- The upper half of a left lower leg whose length can be set, in a walking exoskeleton.
- Datum: y down from the knee axis; z outward from the knee link's mounting face; x back.
- Knee link: 52 mm wide, ending at y = 126, with M5 threads at x = ±21.5, y = 86, 102 and 118.
- Slider: 34 mm wide, at z = 3.2 to 23.2, moving 170 mm along y. It has a T-slot for M8 nuts in its outer face. One clamp screw travels with it, from y = 80 to 250.
- The slider's scale is read at y = 305.
- The thigh's round end, radius 69 about the knee, must stay clear.
- At the shortest setting an ankle housing comes up to y = 280, with its face at z = 6.2.
- Load: 1,207 N along the leg, with 217 N·m fore and aft, at every step. Sideways it is about 125 N·m on an upright leg, and 160 N·m when the leg is set to its full inward tilt.
- 60 a year.

A slider that must lock at any length and carry bending both ways wants a channel round it. I mill one from 7075-T6, with a 3.8 mm web outside and walls 6.9 mm thick. Side play is 0.07 mm a side.

The head is 56 mm wide and reaches down to the link, where six countersunk M5 screws hold it. Past the link's end the depth drops from 27 to 19 mm. The housing can then pass with 1.8 mm to spare. The step has a 6 mm root radius, since the bending passes through it.

An 8.4 mm slot lets the upper clamp screw travel. A fixed hole at y = 272 takes a second screw near the end, where the slider leaves. The head starts at y = 73, 4 mm clear of the thigh.

On an upright leg, both bendings add up to about 165 MPa at the front wall's edge; at full tilt it is about 197 MPa. That is above the alloy's fatigue strength, so a life test is due. I keep the edge plain, since the scale is on the slider and nothing needs a notch here. Notches only 1.5 mm deep with a 3 mm radius would bring some 370 MPa to their roots upright and 440 MPa at full tilt, against a yield of about 500 MPa.

The model, in CadQuery:

```python
"""Left shank rail. In the result z runs inward from the rail's outer face, so the knee link's mounting face lies at z = 27. x and y are the brief's."""

import cadquery as cq

SHANKS = (320, 490)
HUB_FACE = 14
KNEE_LINK_END = 126
RAIL_SCREW_X = 21.5
RAIL_SCREWS = (86, 102, 118)
RAIL_TOP, RAIL_HEAD, RAIL_END, RAIL_HEAD_W, RAIL_W = 73, 132, 305, 56, 48
RAIL_FACE, RAIL_T, RAIL_WEB = 13, 19, 3.8
RAIL_BOLT = 272
SLIDER_W = 34
SLIDER_BOLT = 240
SHANK_SLOT = 8.4
COVE = 6  # at the root of a step in a loaded link
CLEAR = {3: 3.4, 4: 4.5, 5: 5.5, 6: 6.6, 8: 8.4}
SUNK_HEAD = 2.24  # ISO 10642, times the thread
BOTH = (-1, 1)


def screw_way(a, b, size, width):
    """A cutter for a slot along y in which a screw of this size travels from a to b and meets both ends."""
    length = b - a + size + 0.04
    return (
        cq.Workplane("XY", origin=(0, (a + b) / 2, -1))
        .slot2D(length, width, 90)
        .extrude(RAIL_FACE + HUB_FACE + 2)
    )


def rail_screws():
    return [(s * RAIL_SCREW_X, y) for s in BOTH for y in RAIL_SCREWS]


def make_left_shank_rail():
    """A channel for the slider, with its outer face at z = 0; its head stands on the knee link, and its edges are plain, since they bear the most bending."""
    right = [(RAIL_HEAD_W / 2, RAIL_TOP, 9), (RAIL_HEAD_W / 2, RAIL_HEAD, 10), (RAIL_W / 2, RAIL_HEAD + 16, 20), (RAIL_W / 2, RAIL_END, 4)]
    deep = RAIL_FACE + HUB_FACE

    corners = [(x, y) for x, y, _ in right] + [(-x, y) for x, y, _ in right[::-1]]
    part = cq.Workplane("XY").polyline(corners).close().extrude(deep)
    for _, y, r in right:
        part = part.edges("|Z").filter(lambda e: abs(e.Center().y - y) < 0.01).fillet(r)

    part = part.cut(screw_way(SHANKS[0] - SLIDER_BOLT, SHANKS[1] - SLIDER_BOLT, 8, SHANK_SLOT))

    channel = (
        cq.Workplane("XY", origin=(0, (RAIL_TOP + RAIL_END) / 2, RAIL_WEB))
        .rect(SLIDER_W + 0.14, RAIL_END - RAIL_TOP)
        .extrude(deep - RAIL_WEB)
    )
    step = (
        cq.Workplane("YZ")
        .moveTo(KNEE_LINK_END, deep)
        .lineTo(KNEE_LINK_END, RAIL_T + COVE)
        .tangentArcPoint((COVE, -COVE))
        .lineTo(RAIL_END, RAIL_T)
        .lineTo(RAIL_END, deep)
        .close()
        .extrude(RAIL_HEAD_W, both=True)
    )
    part = part.cut(channel).cut(step)

    return (
        part.copyWorkplane(cq.Workplane("back"))
        .pushPoints(rail_screws())
        .cskHole(CLEAR[5], SUNK_HEAD * 5, 90)
        .copyWorkplane(cq.Workplane("back"))
        .pushPoints([(0, RAIL_BOLT)])
        .hole(SHANK_SLOT)
    )


result = make_left_shank_rail()
```
